Each wheel of a small rover is a thin nylon cup, screwed to a metal hub from its open outer side. This part lies under the screw heads and holds the nylon down.

- Hub pilot: 10 mm across, standing 7 mm out of the hub's face.
- Wheel centre: 4 mm thick, flat to 26 mm across; ribs begin there.
- Three M2.5 × 10 screws on an 18 mm circle, heads 4.7 mm across; the hub's threads are 4 mm deep.
- Round each screw, a metal sleeve as long as the nylon is thick is bonded in a 4.7 mm hole.
- Drive torque: up to 1.5 N m. Landing: 600 N across the axle.
- Exposed to sun and dust; wheels come off for service.
- Needed: 12 a year.

The screw heads are no larger than the holes in the nylon. On their own they would press on the sleeves only, and the wheel would hang on the glue. A plate across all three sleeves also covers the nylon between them, so the wheel stays on if a bond lets go.

It is a flat disc, laser-cut from 2 mm aluminium 6061-T6, tumbled and anodised black. With 4 mm of wheel and 2 mm of plate, the 10 mm screws fill the hub's 4 mm of thread.

The disc is 24 mm across, inside the flat land, and leaves 1.55 mm of metal outside each 2.9 mm screw hole. Its 10.2 mm bore slips over the pilot, which stands 1 mm proud and guides the plate on.

The part in CadQuery (millimetres):

```python
"""Wheel clamp."""

import math
import cadquery as cq

CLEAR = {2: 2.4, 2.5: 2.9, 3: 3.4, 4: 4.5}
WHEEL_PCD, PILOT_D, CLAMP_T = 18, 10, 2
HUB_D = 24


def polar(radius, angle):
    return (radius * math.cos(math.radians(angle)), radius * math.sin(math.radians(angle)))


def ring_of(diameter, count, start=0):
    return [polar(diameter / 2, start + 360 * k / count) for k in range(count)]


WHEEL_HOLES = ring_of(WHEEL_PCD, 3, 90)

clamp = (
    cq.Workplane("XY")
    .circle(HUB_D / 2)
    .extrude(CLAMP_T)
    .faces(">Z")
    .workplane(origin=(0, 0, CLAMP_T))
    .hole(PILOT_D + 0.2)
    .pushPoints(WHEEL_HOLES)
    .hole(CLEAR[2.5])
)

result = clamp
```
